This wheel takes the drive from a small motor's pinion to the next gear in a cleaning robot's wheel drive. Heights are from the motor's face.

- Driven by an acetal pinion: module 0.5, 12 teeth, profile shift +0.3, at 14.5 mm centre distance, from 2.1 to 6.6 mm.
- Drives an acetal gear: module 0.6, 50 teeth, shift -0.3, at 18.6 mm, from 8.2 to 12.2 mm.
- A pinion 11.7 mm across turns on that second gear's axis, below 8.2 mm.
- Runs on a fixed steel pin of 2.5 mm, between a thrust face at 2.25 mm and a cover at 12.8 mm.
- Up to 0.035 N m at peak, about 1,130 rpm in normal driving, greased once.
- Two in each robot, 200,000 a year.

The centre distances give the teeth: 2 × 14.5 / 0.5 - 12 = 46 on the large rim, and 2 × 18.6 / 0.6 - 50 = 12 on the small one. Both are moulded in one piece, so nothing can slip between them. Both neighbours are acetal, so this gear is PA6, as unlike plastics wear each other less.

Twelve teeth would be undercut, so the small rim is shifted by +0.3, and the large one by -0.3 to suit its pinion. At peak the small teeth carry 0.035 / 0.0036 = 9.7 N. Over the 4 mm in mesh that makes about 13 MPa at the root.

The large rim is 3 mm wide and ends at 5.4 mm, well below the second gear. Its radius of 11.85 mm passes the neighbouring pinion by 0.9 mm. A shallow ring is cored from its face. The bore is 2.6 mm, and the gear has 0.3 mm of end play.

The model, in build123d:

```python
"""First gear."""

import math
from build123d import *

DRAFT = 0.6


def polar(r, angle, centre=(0, 0)):
    return centre[0] + r * math.cos(math.radians(angle)), centre[1] + r * math.sin(math.radians(angle))


CASE_DEPTH = 12.8
PINION_TEETH, GEAR_SHIFT = 12, 0.3
WHEEL_STAGES = ((0.5, 46), (0.6, 50), (0.8, 40))  # module and teeth of each wheel: 53 to 1
GEAR_PIN = 2.5


def circle(d, at=(0, 0)):
    return Face(Wire.make_circle(d / 2, Plane((*at, 0))))


def circles(d, places):
    return [circle(d, at) for at in places]


def upward(face):
    return face if face.normal_at().Z > 0 else -face


def merged(first, *more, less=(), within=None):
    """One outline from several."""
    shape = Sketch([first]) + list(more) if more else Sketch([first])
    shape = shape - list(less) if less else shape
    shape = shape.intersect(within) if within else shape
    return upward(max(shape.faces(), key=lambda f: f.area))


def gear(module, teeth, shift=0, gap_first=False):
    """Involute teeth, 20 degrees, each 0.12 module thinner for backlash."""
    pressure, pitch = math.radians(20), module * teeth / 2
    base, tip, root = pitch * math.cos(pressure), pitch + module * (1 + shift), pitch - module * (1.25 - shift)
    involute = lambda a: math.tan(a) - a
    half = lambda r: math.degrees((math.pi / 2 + 2 * shift * math.tan(pressure) - 0.12) / teeth + involute(pressure) - involute(math.acos(min(base / r, 1))))
    foot = max(base, root)
    radii, edges = (foot, (foot + tip) / 2, tip), []
    for k in range(teeth):
        at = (k + gap_first / 2) * 360 / teeth
        rise, fall = [polar(r, at - half(r)) for r in radii], [polar(r, at + half(r)) for r in radii[::-1]]
        start, end = polar(root, at - half(foot)), polar(root, at + half(foot))
        edges += [Edge.make_three_point_arc(*rise), Edge.make_line(rise[2], fall[0]), Edge.make_three_point_arc(*fall),
                  Edge.make_line(end, polar(root, at + 360 / teeth - half(foot)))]
        if foot > root:
            edges += [Edge.make_line(start, rise[0]), Edge.make_line(fall[2], end)]
    return upward(Face(Wire(edges)))


def prisms(sketch, start, end, taper=DRAFT, on=Plane.XY):
    """Extrusions that have the sketch's size at start and narrow toward end."""
    solids = []
    for face in sketch if isinstance(sketch, list) else [sketch]:
        solid = Solid.extrude(upward(face).moved(Pos(0, 0, start)), (0, 0, end - start))
        if taper:
            walls = [f for f in solid.faces() if abs(f.normal_at().Z) < 0.5]
            solid = solid.draft(walls, Plane((0, 0, start), z_dir=(0, 0, end - start)), taper)
        solids.append(solid.moved(on.location))
    return solids


def pad(sketch, start, end, taper=DRAFT, on=Plane.XY):
    add(prisms(sketch, start, end, taper, on))


def pocket(sketch, start, end, taper=DRAFT, on=Plane.XY):
    add(prisms(sketch, start, end, taper, on), mode=Mode.SUBTRACT)


def holes(d, places, start, end, on=Plane.XY):
    pocket(circles(d, places), start, end, 0, on)


def relieve(outer, inner, start, end):
    """Cores a gear between its hub and its rim."""
    pocket(merged(circle(outer), less=[circle(inner)]), start, end, 0)


with BuildPart() as wheel:
    pad(gear(*WHEEL_STAGES[0], -GEAR_SHIFT, True), 2.4, 5.4, 0)
    pad(gear(WHEEL_STAGES[1][0], PINION_TEETH, GEAR_SHIFT), 5.4, CASE_DEPTH - 0.15, 0)
    relieve(17, 8, 2.4, 3.4)
    holes(GEAR_PIN + 0.1, [(0, 0)], 0, CASE_DEPTH)

result = wheel.part
```
